This part ties a rescue vehicle's end together: steering, sensors and bumper. x runs outward from the axle, y from the centre line, in mm.

- Lies on two rails, 10 wide, at y ±56, tapped M4 at x 102, 116, 185, 285. A bulkhead ends at x 45.
- Servo below: axis (61, 0), horn 26 across, M2.5 threads at x 50.5 and 102.5, y ±13.5; 6.5 N m. M5 bolts of its support: (54, ±24).
- Bumper's inner face: (146, ±294), (183, ±294), (300, ±192). M4 blocks: (201.7, ±269.8), (273.3, ±207.3). Push on a corner: 160 N.
- Housings, 3.5 mm tapping screws: (211, ±68), (258, ±68), (207, ±174.1), (166.2, ±209.6), (211.6, ±220.5).
- M4 cable clips: (150, ±22), (150, ±110).
- At the vehicle's front, a mast's feet, 5 thick, stand on top at x 79 to 124, |y| 46 to 66, held by the rails' screws at x 102 and 116.
- Tyres sweep to x 136 where |y| exceeds 145.
- Tie rods, with the wheels straight: from (85, ±9), 17 above the rails' top, down to (24, ±238.5), 26 below it. They swing with the steering, and their outer ends rise and drop with the wheels.
- Two a year, outdoors.

Everything here bolts to one level, so I make a single flat plate, laser-cut from 2.5 mm 6061-T6. One cut places all the holes to each other, and no bend can shift them.

The tyres and tie rods set the outline. Near the axle it is a neck 60 mm wide, starting 2 mm from the bulkhead, so that the tie rods can slant down past it. It reaches its full 586 mm only from x 143, some 7 mm beyond the swinging tyres. From there its edge follows the bumper 1 mm inside, so the blocks join the two close to the corner.

Windows take out what carries little. What stays is a braced frame: a 14 mm cross bar at x 143 to 157, which also takes the cable clips, strips over the rails, and webs that lead a push on a corner back to them.

The servo's horn passes a 27 mm hole, which a 16 mm slot opens toward the axle. M4 holes are 4.5 mm, so rails and blocks can be lined up before tightening.

The model, in CadQuery:

```python
"""Bumper frame."""

import math
import cadquery as cq

PITMAN_X = 61
BRIDGE_BOLTS = [(-7, -24), (-7, 24)]
CASE_L = 80
BULKHEAD_T = 5
BAY_X = CASE_L / 2 + BULKHEAD_T
BAR_Y = 56
CLEAT = 12
STRUT = 10
STRUT_Y = BAR_Y
FRAME_Z, FRAME_T, FRAME_SCREWS = 136, 2.5, (102, 116, 185, 285)
CROSS_BAR_X, CROSS_BAR_W = 143, 14
LOOM_CLIP_Y, POD_CLIP_Y = 22, 110  # on the cross bar
BUMPER = [(146, 294), (183, 294), (300, 192)]  # the inner face, from its end to the nose
BUMPER_CLEATS = (30, 125)  # along the slanted face
HOOD_X = 203
HOOD_W = 148
HOOD_SCREWS = [(x, y) for x in (8, 55) for y in (-68, 68)]
POD_AT = (205, 213)
POD_SCREWS = [(-28, -27), (-28, 27), (10, 0)]
MAST_X = 79
LARGE = dict(l=58.5, horn=26, face=[(x, y) for x in (10.5, -41.5) for y in (-13.5, 13.5)])
CLEAR = {2.5: 2.9, 4: 4.5, 5: 5.5}


def both_sides(half):
    """An outline that is symmetric about the x axis, from its upper half."""
    return [*half, *[(x, -y) for x, y in reversed(half) if y]]


def outline(points, radius):
    """A plate as thick as the frame, with its corners rounded."""
    return (
        cq.Workplane("XY", origin=(0, 0, FRAME_Z + FRAME_T))
        .polyline(points)
        .close()
        .extrude(-FRAME_T)
        .edges("|Z")
        .fillet(radius)
    )


def slant(side, at=BUMPER[1]):
    """A place turned with the bumper's slanted inner face, by default at its rear end: x looks out of it."""
    (x0, y0), (x1, y1) = BUMPER[1:]
    angle = math.degrees(math.atan2(x1 - x0, y0 - y1))
    return cq.Location((at[0], side * at[1], 0), (0, 0, 1), side * angle)


def point_at(place, x, y):
    """Where a point of a place lies on the frame."""
    return (place * cq.Location((x, y, 0))).toTuple()[0]


BUMPER_CLEAT_PLACES = [point_at(slant(side), -CLEAT / 2, -side * along) for side in (-1, 1) for along in BUMPER_CLEATS]
HOUSING_SCREWS = [(HOOD_X + x, y) for x, y in HOOD_SCREWS] + [point_at(slant(side, POD_AT), x, y) for side in (-1, 1) for x, y in POD_SCREWS]
CLIPS = [(CROSS_BAR_X + CROSS_BAR_W / 2, s * y) for y in (LOOM_CLIP_Y, POD_CLIP_Y) for s in (-1, 1)]


def make_bumper_frame():
    """A braced plate that carries the steering servo, the housings and the bumper. z runs up from the ground; the underside lies at 136."""
    rail_in, rail_out, bar_in, bar_out = STRUT_Y - STRUT / 2, STRUT_Y + STRUT / 2, CROSS_BAR_X, CROSS_BAR_X + CROSS_BAR_W
    (_, wide), (corner, _), (nose, narrow) = BUMPER
    edge = [(BAY_X + 2, 30), (MAST_X - 7, 30), (MAST_X + 7, 42), (MAST_X + 7, rail_out + 4), (bar_in, 140), (bar_in, wide - 1), (corner - 0.5, wide - 1), (nose - 1, narrow - 0.5)]
    side_windows = [
        [(101, rail_out + 7), (bar_in - 10, rail_out + 7), (bar_in - 10, 110)],
        [(bar_out, rail_out + 2), (HOOD_X, rail_out + 2), (HOOD_X, 124), (bar_out, 138)],
        [(HOOD_X + 14, HOOD_W / 2 + 1), (nose - 11, HOOD_W / 2 + 1), (nose - 11, 179), (260, 184), (HOOD_X + 14, 140)],
        [(bar_out, 150), (HOOD_X, 136), (HOOD_X, 158), (bar_out, 198)],
        [(bar_out, 222), (192, 256), (176, wide - 12), (bar_out, wide - 12)],
        [(180, 206), (202, 186), (208, 208), (194, 222)],
        [(220, 160), (256, 198), (238, 216), (222, 190)],
    ]

    frame = outline(both_sides(edge), 2)
    for window in side_windows:
        frame = frame.cut(outline(window, 3))
        frame = frame.cut(outline([(x, -y) for x, y in window], 3))
    for start, end in ((PITMAN_X + LARGE["l"] - 6, bar_in), (bar_out, HOOD_X), (HOOD_X + 14, HOOD_X + 58), (HOOD_X + 69, nose - 11)):
        frame = frame.cut(outline(both_sides([(start, rail_in), (end, rail_in)]), 3))

    horn_slot = cq.Workplane("XY", origin=(BAY_X, 0, FRAME_Z)).box(PITMAN_X - BAY_X, 16, FRAME_T, centered=(False, True, False))
    return (
        frame.cut(horn_slot)
        .pushPoints([(PITMAN_X, 0)])
        .hole(LARGE["horn"] + 1)
        .pushPoints([(x, s * STRUT_Y) for x in FRAME_SCREWS for s in (-1, 1)])
        .hole(CLEAR[4])
        .pushPoints(BUMPER_CLEAT_PLACES)
        .hole(CLEAR[4])
        .pushPoints(CLIPS)
        .hole(CLEAR[4])
        .pushPoints([(PITMAN_X - x, -y) for x, y in LARGE["face"]])
        .hole(CLEAR[2.5])
        .pushPoints([(PITMAN_X + x, y) for x, y in BRIDGE_BOLTS])
        .hole(CLEAR[5])
        .pushPoints(HOUSING_SCREWS)
        .hole(4)
    )


result = make_bumper_frame()
```
